While a withdrawable breaker is being cranked in or out, it must stay tripped. A push-in release frees the crank, and this lever has to turn the trip shaft at the same time. Places are (back, up) in mm from its pivot, a 5.9 mm shoulder.
- Below: an upright tongue on the release, 3 mm thick and 8 mm wide, at (-20.2, -97), with its top at -94. It moves back 5 mm, under a push of about 20 N. It arrives from below, after the lever is fitted.
- Above: a 4 mm pin on the trip shaft, at (8.8, 123.3) when latched. It must be driven forward to (3.5, 123.3) and held there.
- With the release out, the lever must not touch that pin.
- Room: 27 mm in front of the pivot and 30 mm behind it.
- Yearly need: 1,500.

The release moves back and the trip pin must move forward, so a see-saw is the simplest connection. Its arms turn 5 mm at the tongue into 5 x 123.3 / 97 = 6.36 mm at the head. The pin needs 5.3 mm of that. The remaining 1.06 mm is shared between play and the gap at rest, which leaves the latched trip shaft alone.

Measured at the head, play takes about 0.1 mm in the fork and 0.23 mm at the pivot. A head placed just to touch the tripped pin would therefore stop it at about 3.83, 0.33 mm short of its place. So the head sits 0.35 mm further forward, and drives the pin to 3.5. The gap at rest is 0.7 mm, and still about 0.2 mm with all the play taken up toward the pin.

The head is round, with a 5 mm radius, so it rolls and slides on the pin without a corner catching. The lower end is a fork with a 3.5 mm slot for the 3 mm tongue. Its mouth flares to about 6 mm, because the tongue comes in from below and has to find its way.

The lever is about 229 mm long and widest at the pivot, where bending is greatest. A 20 N push asks little of it, so I laser-cut it from 3 mm DC01 sheet, with no bends, and zinc-plate it.

The part in OpenSCAD (millimetres):

```openscad
// Trip lever. A see-saw with its fork over the release's tongue. While the release is in, its head holds the trip shaft turned, and the breaker can't be closed.

$fn = 96;

function polar(centre, radius, angle) = centre + radius * [cos(angle), sin(angle)];
function heading(a, b) = atan2(b[1] - a[1], b[0] - a[0]);
function turned(point, centre, angle) = polar(centre, norm(point - centre), heading(centre, point) + angle);

O = [0, 0];
LEAD = 0.35;  // the head is drawn this far into the tripped pin; play in the fork and at the pivot takes it up
SHEET = 3;
HATCHET = [4, 213];
HATCHET_RIM = 38;
HATCHET_TIP = 118;
TRIP_SHAFT = polar(HATCHET, HATCHET_RIM, HATCHET_TIP);
TRIP_TURN = 18;
PADDLE_EAR = -17;
PADDLE_ANGLE = -90 + TRIP_TURN / 2;  // tripped
TRIP_EAR = polar(TRIP_SHAFT, PADDLE_EAR, PADDLE_ANGLE);
POST_D = 4;
CROSS_SHAFT = [120, 52];
RACK_Z = 25;
RELEASE_TRAVEL = 5;
RACK_LEVER = 35;
RACK_SWING = 100;
RACK_LINK = 103;
RACK_PIN = polar(CROSS_SHAFT, RACK_LEVER, -90 + RACK_SWING / 2);
NUT = [RACK_PIN[0] - sqrt(pow(RACK_LINK, 2) - pow(RACK_PIN[1] - RACK_Z, 2)), RACK_Z];
NUT_TRAVEL = 2 * RACK_LEVER * sin(RACK_SWING / 2);
NUT_L = 20;
END_WALL_T = 8;
TRAY_FRONT = NUT[0] - NUT_TRAVEL - NUT_L / 2;
LOCK_PLATE_Y = TRAY_FRONT - END_WALL_T - 14;
LOCK_TONGUE = [LOCK_PLATE_Y + SHEET / 2, 43];
TRIP_LEVER = [-20, 140];

module rect(u0, u1, v0, v1, radius) {
    offset(r = radius)
        offset(delta = -radius)
            translate([u0, v0])
                square([u1 - u0, v1 - v0]);
}

// Circles [u, v, radius], each joined to the next by their common tangents.
module lever(eyes) {
    for (i = [0 : len(eyes) - 2])
        hull()
            for (eye = [eyes[i], eyes[i + 1]])
                translate([eye[0], eye[1]])
                    circle(r = eye[2]);
}

tongue = LOCK_TONGUE - TRIP_LEVER;
y = tongue[0];
z = tongue[1];
swing = asin(RELEASE_TRAVEL / -z);
head = turned(polar(TRIP_EAR, POST_D / 2 + 5 - LEAD, 0) - TRIP_LEVER, O, -swing);
half = SHEET / 2 + 0.25;

module slot() {
    polygon([
        [y - half - 2, z - 5],
        [y + half + 2, z - 5],
        [y + half, z - 2],
        [y + half, z + 5],
        [y - half, z + 5],
        [y - half, z - 2]
    ]);
}

linear_extrude(height = SHEET)
    difference() {
        union() {
            lever([[head[0], head[1], 5], [0, 0, 8], [y, z + 11, 5.5]]);
            rect(y - 5.5, y + 5.5, z - 4, z + 11, 1);
        }
        circle(d = 6.1);
        slot();
    }
```
